When a fibre box's fold-down door is fully open, one fixed stop in each side wall holds it. This is that stop.

Datum: the inner face of the side, a 1.5 mm steel sheet. The hole is 6.1 mm, with a 90 degree countersink to 8 mm on the outside, where nothing may stand proud. The door's hinge ear runs from 1.0 to 3.5 mm off the datum. Its nose comes up from below with a cradle of 4.1 mm radius and pushes with 260 N, for a 30 N load on the door plus the door's weight.

The stop may not loosen or turn out over years of opening. Rooms are dry. Two per box, so 4,000 a year.

The cradle's 4.1 mm radius suits an 8 mm pin, with 0.1 mm to spare on the radius. The pin stands 5 mm off the side, 1.5 past the ear, so the whole ear bears even if the door sits a little to one side.

A thread could work loose, so I rivet it. The 8 mm body makes a shoulder on the inner face, and a 6 mm tail passes through the sheet. It is turned 0.4 mm too long; setting it fills the countersink and leaves the outside flush.

The load acts 2.25 mm from the shoulder. 260 N x 2.25 mm on the 6.1 mm set tail gives about 26 MPa in bending, which is low. The thin sheet round the hole is the part to test.

C10C is soft enough to rivet cold and turns from bar. Zinc protects it, and a 0.4 mm chamfer clears the free end.

CAD program (CadQuery, mm):

```python
"""Stop pin."""

import cadquery as cq

T = 1.5
STOP_D = 8
STOP_L = 5
TAIL_D, TAIL_PROUD, TAIL_HOLE, TAIL_SINK = 6, 0.4, 6.1, 8  # rivets and stop pins are set flush into countersinks in the sides, and left unpainted
CHAMFER = 0.4


def turned(*profile):
    """A round piece from its half section, as (radius, z)."""
    return cq.Workplane("XZ").polyline(profile).close().revolve(360, (0, 0), (0, 1))


def make_rivet_on_side(riveted, *profile):
    """z = 0 is the side's outer face; the profile goes on from the tail, with a shoulder that seats on the inner face."""
    as_set = (0, 0), (TAIL_SINK / 2, 0), (TAIL_HOLE / 2, (TAIL_SINK - TAIL_HOLE) / 2), (TAIL_HOLE / 2, T)
    as_turned = (0, -TAIL_PROUD), (TAIL_D / 2, -TAIL_PROUD), (TAIL_D / 2, T)
    rivet = turned(*(as_set if riveted else as_turned), *profile)
    return rivet.faces(">Z").edges().chamfer(CHAMFER)


riveted = True

result = make_rivet_on_side(riveted, (STOP_D / 2, T), (STOP_D / 2, T + STOP_L), (0, T + STOP_L))
```
